Pinion for the waist drive of a palletizing robot. It sits on a servo motor's shaft that points down; all heights are measured down from the motor's flange.

- Shaft: 35 mm, from a shoulder at 8 mm to its end at 70 mm. It has a 10 mm wide key from 16 to 66 mm and an M10 thread in its end.
- Mating gear: module 3, 117 teeth, 20° pressure angle, toothed from 62 to 87 mm. The centre distance is 220.5 mm.
- Room: a bore of 106 mm round the shaft, with its floor at 93 mm.

Peak torque is 99 N m, in both directions, and speed reaches 3000 rpm. It runs in grease, two shifts a day. 150 a year.

The centre distance leaves 2 × 220.5/3 − 117 = 30 teeth: 90 mm pitch diameter, 96 over the tips, 5 mm clear of the bore.

At peak the teeth carry 99/0.045 = 2.2 kN. Over 25 mm of contact that bends them with about 82 MPa, so wear decides the material. 42CrMo4 is hobbed and then induction hardened at the teeth only. The bore is ground last, with the pinion held by its teeth, so that they run true on the shaft. The flanks aren't ground, and keep the little that hardening warps them.

The teeth run from 60 to 89 mm, 2 mm past the gear at each end, so small height errors cost no contact. A 60 mm hub continues up to the shaft's shoulder, so the bore covers the whole key. The hub leaves 9 mm of steel over the keyway.

The lower end has a recess, 52 mm across and 18 deep. A washer and an M10 screw lie inside it, clear of the floor. The recess ends 1 mm past the shaft, so the screw clamps the pinion and not the shaft's end.

The model, in CadQuery:

```python
"""Waist pinion."""

import math
import cadquery as cq

LEAD = 0.8  # lead-in chamfer of seats and shaft ends
SHAFT = 35
KEY_WIDTH = 10
KEYWAY_TO = SHAFT / 2 + 3.3
MODULE = 3
PINION_TEETH = 30
BACKLASH = 0.12
START, HUB_FROM, END = -89, -60, -8
TIP_D = MODULE * (PINION_TEETH + 2)
HUB_D = 60
RECESS_D, RECESS_TO = 52, -71


def polar(radius, angle):
    return (radius * math.cos(math.radians(angle)), radius * math.sin(math.radians(angle)))


def gear(teeth, start, end):
    """Involute teeth of 20 degrees, the first on +X."""
    pitch, pressure = MODULE * teeth / 2, math.radians(20)
    base, tip, root = pitch * math.cos(pressure), pitch + MODULE, pitch - 1.25 * MODULE

    def half_angle(radius):
        roll = math.acos(min(base / radius, 1))
        return math.degrees((math.pi * MODULE / 2 - BACKLASH) / (2 * pitch) + math.tan(pressure) - pressure - math.tan(roll) + roll)

    outline = cq.Workplane("XY", origin=(0, 0, start))
    for k in range(teeth):
        rising, falling = ([polar(r, 360 * k / teeth + way * half_angle(r)) for r in (root, pitch, tip)] for way in (-1, 1))
        outline = outline.lineTo(*rising[0]) if k else outline.moveTo(*rising[0])
        outline = outline.threePointArc(*rising[1:]).lineTo(*falling[2]).threePointArc(falling[1], falling[0])
    return outline.close().extrude(end - start)


# The turned blank, with its edges chamfered
tip_r, hub_r = TIP_D / 2 + 0.01, HUB_D / 2
recess_r, bore_r = RECESS_D / 2, SHAFT / 2
blank = (
    cq.Workplane("XZ")
    .polyline([
        (tip_r - LEAD, START),
        (tip_r, START + LEAD),
        (tip_r, HUB_FROM - LEAD),
        (tip_r - LEAD, HUB_FROM),
        (hub_r, HUB_FROM),
        (hub_r, END - LEAD),
        (hub_r - LEAD, END),
        (bore_r + LEAD, END),
        (bore_r, END - LEAD),
        (bore_r, RECESS_TO + LEAD),
        (bore_r + LEAD, RECESS_TO),
        (recess_r, RECESS_TO),
        (recess_r, START + LEAD),
        (recess_r + LEAD, START),
    ])
    .close()
    .revolve(360, (0, 0, 0), (0, 1, 0))
)

hub = cq.Workplane("XY", origin=(0, 0, HUB_FROM)).circle(HUB_D / 2).extrude(END - HUB_FROM)
keyway = cq.Workplane("XY", origin=(0, 0, START)).box(KEYWAY_TO, KEY_WIDTH, END - START, centered=(False, True, False))

pinion = gear(PINION_TEETH, START, HUB_FROM).union(hub).intersect(blank).cut(keyway)

result = pinion
```
